- Closes the service opening in the top plate of a spraying drone's body, above the motor plugs and flight controller.
- Datum: the body's vertical centre axis, on the plate's upper face.
- Opening: twelve-sided, 82 mm from centre to corner.
- Six M3 nuts are fixed in the plate at 92 mm radius, at 30 degrees and every 60 degrees from there.
- A slot for leads begins 103 mm behind the centre, at 90 degrees, and must stay open.
- The flight controller below has a barometer that must feel the air pressure under the canopy.
- It carries no flight load, only handling and a light lead lying on it. The canopy keeps it dry.
- 150 a year.

The cover only has to close a hole and let air through, so I rout it from 2 mm phenolic laminate. It is light and does not conduct, which is welcome above live plugs.

The six nuts suggest a hexagon with a screw at each corner. Its corners are rounded to 14 mm and end just under 100 mm from the centre, clear of the lead slot at 103 mm. The flats lie 88 mm out, which still overlaps the opening by about 9 mm.

Six slots, each 34 by 8 mm, let the barometer follow the pressure under the canopy. The screw holes are 3.4 mm, so all six M3 screws start easily.

CAD program (FreeCAD, mm):

```python
"""Access cover."""

import math
import FreeCAD as App
import Part
from FreeCAD import Vector

ARM_ANGLES = [60 * k for k in range(6)]
CLEAR = {3: 3.4, 4: 4.5, 5: 5.5, 6: 6.6}  # clearance holes
COVER_R = 100
COVER_T = 2
COVER_SCREW_R = 92


def sin(degrees):
    return math.sin(math.radians(degrees))


def cos(degrees):
    return math.cos(math.radians(degrees))


def polar(r, degrees, side=0):
    return Vector(r * cos(degrees) - side * sin(degrees), r * sin(degrees) + side * cos(degrees), 0)


COVER_SCREWS = [polar(COVER_SCREW_R, a + 30) for a in ARM_ANGLES]
COVER_HOLES = {CLEAR[3]: COVER_SCREWS}


def rounded_hexagon(radius, corner_r):
    """A hexagonal face with rounded corners, one of them on +y; radius is to the sharp corners."""
    centre_r = radius - corner_r / cos(30)
    arcs = []
    for a in ARM_ANGLES:
        start = polar(centre_r + corner_r * cos(30), a + 30, -corner_r * sin(30))
        middle = polar(centre_r + corner_r, a + 30)
        end = polar(centre_r + corner_r * cos(30), a + 30, corner_r * sin(30))
        arcs.append((start, middle, end))
    edges = []
    for i, (start, middle, end) in enumerate(arcs):
        edges.append(Part.Arc(start, middle, end).toShape())
        edges.append(Part.LineSegment(end, arcs[(i + 1) % 6][0]).toShape())
    return Part.Face(Part.Wire(edges))


def slot(x, y, length, width):
    """A slot face along x, centred on (x, y); length is overall."""
    r = width / 2
    h = length / 2 - r
    a, b = Vector(x - h, y - r, 0), Vector(x + h, y - r, 0)
    c, d = Vector(x + h, y + r, 0), Vector(x - h, y + r, 0)
    return Part.Face(Part.Wire([
        Part.LineSegment(a, b).toShape(),
        Part.Arc(b, Vector(x + h + r, y, 0), c).toShape(),
        Part.LineSegment(c, d).toShape(),
        Part.Arc(d, Vector(x - h - r, y, 0), a).toShape(),
    ]))


def drilled_plate(outline, thickness, holes):
    """A flat plate of the given outline, its underside on z = 0; holes lists the centres for each diameter."""
    plate = outline.extrude(Vector(0, 0, thickness))
    drills = [
        Part.makeCylinder(d / 2, thickness + 2, spot - Vector(0, 0, 1))
        for d, spots in holes.items()
        for spot in spots
    ]
    return plate.cut(drills)


outline = rounded_hexagon(COVER_R + 2, 14)
# air for the controller's barometer
outline = outline.cut([slot(x, y, 34, 8) for x in (-32, 32) for y in (-24, 0, 24)])

result = drilled_plate(outline, COVER_T, COVER_HOLES)
Part.show(result)
```
